- Holds 30 litres of spraying liquid in a drone; lowered into the chassis from above.
- Datum: floor under the drone's centre; x across, y aft, z up.
- Stands on three load cells, tops at z 541, with M6 bolts from below at (±162, 40) and (0, −215).
- Chassis opening: x ±175, aft of y −228; chassis top z 531.
- Four guides on the side beams, z 487 to 515, face the tank's corners along (±175, −151) to (±156, −174) and (±175, −4) to (±156, 19); they take none of its weight.
- Limits: battery from y 59; nose cover along (±116, −238) to (±166, −178); folded arms beyond x ±226; z 800.
- Pump carrier: M4 at x ±28, z 282 and 342, on a face at y 43.
- Spare M3 inserts, three a side: x ±205, y −112, −14 and 27, z 578.
- Outlet: 20 mm hole in a flat floor at (0, −35, 180). Level switch: 14 mm hole at (58, 43, 250).
- Screw cap: 113 mm thread, 6 mm pitch; mouth 85 mm. Under the thread a clamp band, 11 mm high, keeps the neck round; its seat is 114 mm wide.
- Landings at 3 g; crop chemicals and sun.
- 2,000 a year.

HDPE stands the chemicals, and in a UV-stabilised grade the sun. At 2,000 a year I mould it rotationally: one hollow piece, a simple tool, and no seam to leak. The wall is 3 mm, and the main outer corners are rounded to 9 mm so that the powder covers them evenly.

The chassis opening is narrower than the space above it, so the tank has two parts. A belly 330 mm wide hangs between the beams down to z 180, sloping toward the outlet. Shoulders 410 mm wide spread over the beams, up to z 657, and the 30 litres set that height. With the top at z 645 the room to the neck's brim would be 29.4 litres, 0.6 short. Filled standing level the tank takes less still: the channel along the roof shuts off the half away from the neck, and air stays there in a pocket 15 mm high, over 0.023 m² on average. That is 0.3 litres, so brimful it would hold 29.1, 0.9 short. The shoulders' side walls are therefore 12 mm taller than that, and carry roof, channel and neck up with them: over an inside area of 0.104 m² that adds 1.2 litres, so brimful and level the tank holds 30.3.

The shoulders' underside lies at z 546, with threaded inserts over the load cells. Their flanged bosses stand 5 mm proud and rest on the cells at z 541. All inserts are set hot into blind pockets; the wall closes behind them, so they can't weep.

The neck stands to one side at x 118 and leans 6° outward, toward whoever fills it. Its coarse thread is moulded on; mouth, outlet and switch hole are cut afterwards.

The part in CadQuery (millimetres):

```python
"""Tank."""

import math
import cadquery as cq

SIDES = (-1, 1)
TANK_WALL, TANK_R, TANK_SPLIT, TANK_TOP, TANK_SEAT, TANK_BACK, TANK_FLOOR = 3, 9, -35, 657, 546, 43, 180
TANK_CORNER = 1.19  # slope of the corner facets
TANK_SHOULDERS = (((0, 0, TANK_TOP), (0, 0, 1)), ((0, -88, TANK_TOP), (0, -0.125, 1)), ((205, 0, 0), (1, 0, 0)),
                  ((205, 0, 623), (0.8, -0.02, 1)), ((205, 0, 563), (1, 0, -0.6)), ((0, 0, TANK_SEAT), (0, 0, -1)),
                  ((0, 56, 0), (0, 1, 0)), ((205, 40, 0), (1, 1.4, 0)), ((205, -123, 0), (TANK_CORNER, -1, 0)),
                  ((0, -235, 0), (0, -1, 0)), ((0, -235, 621), (0, -1.1, 1)))
TANK_BELLY = (((0, 0, 580), (0, 0, 1)), ((165, 0, 0), (1, 0, 0)), ((81, 0, 229), (1, 0, -0.385)), ((0, -202, 0), (0, -1, 0)),
              ((0, -170, 213), (0, -1, -0.15)), ((0, TANK_BACK, 0), (0, 1, 0)), ((0, TANK_BACK, 218), (0, 1, -0.5)),
              ((0, 0, TANK_FLOOR), (0, 0, -1)), ((0, -170, 213), (0, -0.33, -1)), ((165, 5, 0), (TANK_CORNER, 1, 0)),
              ((165, -160, TANK_SEAT), (TANK_CORNER, -1, 0)))
TANK_CHANNEL = ((-31, 617), (31, 617), (69, 667), (-69, 667))
CHANNEL_DEPTH = 15
NECK_AT, NECK_LEAN, NECK_D, NECK_H, NECK_MOUTH = (118, TANK_SPLIT, TANK_TOP), 6, 114, 39, 85
BAND_FROM = 11
BAND_H = 11
THREAD_D, THREAD_ROOT, CAP_PITCH, THREAD_FROM, THREAD_TURNS, THREAD_FLANK = 113, 108, 6, 24.5, 1.36, 15  # coarse trapezoid, moulded on the neck
THREAD_CREST = 1.8
OUTLET_BORE = 20
TANK_SIDE_INSERTS = ((27, 578), (-14, 578), (-112, 578))
TANK_BACK_INSERTS = [(x, z) for x in (-28, 28) for z in (282, 342)]
LEVEL_AT, LEVEL_D = (58, 250), 14
CELLS = (((-162, 40), 180), ((162, 40), 0), ((0, -215), -90))  # where each load cell is bolted to the tank, and the way it runs to its beam


def faceted(facets, wall=0.0):
    """What lies behind all the facets and their mirror images, less a wall."""
    solid = cq.Workplane("XY").box(520, 970, 660).translate((0, -35, 430))
    for (x, y, z), (i, j, k) in facets:
        for side in SIDES if i else (1,):
            facet = cq.Plane(cq.Vector(side * x, y, z), None, cq.Vector(side * i, j, k))
            solid = solid.cut(cq.Workplane(facet).workplane(offset=-wall).rect(3000, 3000).extrude(1500))
    return solid


def rounded(solid, r):
    """The solid grown by r all round, its edges and corners rounded."""
    shells = solid.solids().val().shell([], r).Shells()
    return cq.Workplane(obj=cq.Solid.makeSolid(max(shells, key=lambda s: s.Area())))


def seam(joined, *parts):
    """The edges along which the parts meet."""
    edges = cq.Compound.makeCompound(joined.edges().vals())
    return joined.newObject(edges.cut(*[e for part in parts for e in part.edges().vals()]).Edges())


def seat(at, out):
    """The place of a screw, nut or pin whose z points along out."""
    return cq.Plane(cq.Vector(*at), None, cq.Vector(*out)).location


NECK = cq.Location(NECK_AT, (0, 1, 0), NECK_LEAN)


def tank_body(wall=0.0):
    """The tank's skin, or with a wall the room inside it."""
    shoulders, belly = (rounded(faceted(facets, TANK_R), TANK_R - wall) for facets in (TANK_SHOULDERS, TANK_BELLY))

    floor = faceted(TANK_SHOULDERS[:2], wall + CHANNEL_DEPTH)
    floor = floor.edges("|X").edges(cq.selectors.NearestToPointSelector((0, 0, TANK_TOP))).fillet(100 - wall)
    channel = cq.Workplane("XZ", origin=(0, 80, 0)).polyline(TANK_CHANNEL).close()
    if wall:
        channel = channel.offset2D(wall, "intersection")
    channel = (
        channel.extrude(340)
        .cut(floor)
        .edges()
        .filter(lambda e: e.Center().z < TANK_TOP - 13 and e.BoundingBox().ylen > 50)
        .fillet(8 + wall)
    )
    body = seam(shoulders.cut(channel), shoulders, channel).fillet(5 - wall)

    body = seam(body.union(belly), body, belly).fillet(2 + wall)

    r, root, step = NECK_D / 2 - wall, THREAD_ROOT / 2 - wall, BAND_FROM + BAND_H - 0.4 * wall
    neck = (
        cq.Workplane("XZ")
        .polyline([(0, -25), (r, -25), (r, step + root - r), (root, step), (root, NECK_H - wall), (0, NECK_H - wall)])
        .close()
        .revolve(360, (0, 0, 0), (0, 1, 0))
        .edges("%CIRCLE")
        .edges(">Z")
        .fillet(4 - wall)
    )
    neck = cq.Workplane(obj=neck.val().moved(NECK))
    return seam(body.union(neck), body, neck).fillet(2.5 + wall)


INSERT_D, INSERT_L = {3: 5, 4: 8, 6: 10}, {3: 6, 4: 9, 6: 11}


def tank_inserts():
    """Place and thread of each insert. The wall closes behind their moulded pockets, so none can weep."""
    # They are set hot, and not moulded in
    sides = [(seat((s * TANK_SHOULDERS[2][0][0], y, z), (s, 0, 0)), 3) for s in SIDES for y, z in TANK_SIDE_INSERTS]
    backs = [(seat((x, TANK_BACK, z), (0, 1, 0)), 4) for x, z in TANK_BACK_INSERTS]
    return sides + backs + [(seat((*at, TANK_SEAT), (0, 0, -1)), 6) for at, _ in CELLS]


def insert_rooms(wall=0.0):
    rooms = []
    for place, size in tank_inserts():
        room = cq.Workplane("XY", origin=(0, 0, -wall / 2)).circle(INSERT_D[size] / 2 + wall).extrude(-INSERT_L[size] - wall / 2)
        if wall:
            room = room.edges("<Z").fillet(wall)
        rooms.append(room.val().moved(place))
    return cq.Workplane("XY").newObject(rooms)


def thread_turn(outside, crest, z, turns=1.0):
    """A turn of the filler's thread, or less, from its crest's middle at that height."""
    r, deep = outside / 2, (outside - THREAD_ROOT) / 2 + 0.3
    foot = crest / 2 + deep * math.tan(math.radians(THREAD_FLANK))
    helix = cq.Wire.makeHelix(CAP_PITCH, CAP_PITCH * turns, r, center=cq.Vector(0, 0, z))
    return (
        cq.Workplane("XZ")
        .polyline([(r - deep, z - foot), (r, z - crest / 2), (r, z + crest / 2), (r - deep, z + foot)])
        .close()
        .sweep(cq.Workplane(obj=helix), isFrenet=True)
    )


def neck_thread():
    turns = [thread_turn(THREAD_D, THREAD_CREST, THREAD_FROM + k * CAP_PITCH, min(THREAD_TURNS - k, 1)) for k in (0, 1)]
    return cq.Workplane("XY").newObject([turn.val().moved(NECK) for turn in turns])


tank = (
    tank_body()
    .union(neck_thread())
    .cut(tank_body(TANK_WALL))
    .union(insert_rooms(TANK_WALL))
    .cut(insert_rooms())
)
for place, d in (
    (cq.Workplane(cq.Plane(NECK * cq.Location((0, 0, NECK_H)))), NECK_MOUTH),
    (cq.Workplane("XY", origin=(0, TANK_SPLIT, TANK_FLOOR)), OUTLET_BORE),
    (cq.Workplane("XZ", origin=(LEVEL_AT[0], TANK_BACK, LEVEL_AT[1])), LEVEL_D),
):
    tank = tank.cut(place.circle(d / 2).extrude(1.5 * TANK_WALL, both=True))

result = tank
```
